- Holds the top of a lamp housing's rear panel at a fixed distance from its front wall. One at each side.
- Front wall: 1.5 mm sheet. Rear panel: 2 mm sheet. Their facing sides are 227.5 apart, each with a 4.5 mm hole on the rod's axis.
- A lamp module slides out rearward beneath; its top edge passes 5 mm below that axis.
- Load: a hand pushing or pulling the panel, 100 N along the rod.
- Warm, dry air inside a closed housing.
- 800 a year.

The module sets the diameter. With 5 mm from axis to module, an 8 mm rod leaves at least 1 mm of clearance along its whole length. That is also enough bar for an M4 thread in each end, with 2 mm of wall round it.

Strength is no issue: an aluminium rod of 8 mm and this length buckles at about 2,700 N, against 100 N from a hand. So I take plain 6061 bar, sawn, faced to 227.5 mm and tapped 11 mm deep at both ends. Facing matters most, since the length sets the panel's position. Both ends are alike, so it can't be fitted the wrong way round.

CAD program (OpenSCAD, mm):

```openscad
// Tie rod.

$fn = 96;

eps = 0.01;
block_back = -56;
lamp_sheet_t = 1.5;
lamp_panel_x = -285;

// A blind thread, its core drilled three pitches deeper.
module tapped(size, depth, pitch) {
    core = size - pitch;
    core_depth = depth + 3 * pitch;
    rotate_extrude()
        polygon([
            [0, -eps],
            [size / 2, -eps],
            [size / 2, depth],
            [core / 2, depth],
            [core / 2, core_depth],
            [0, core_depth + core * 0.3]
        ]);
}

length = block_back - lamp_sheet_t - lamp_panel_x;

difference() {
    cylinder(d = 8, h = length);
    tapped(4, 11, pitch = 0.7);
    translate([0, 0, length])
        mirror([0, 0, 1])
            tapped(4, 11, pitch = 0.7);
}
```
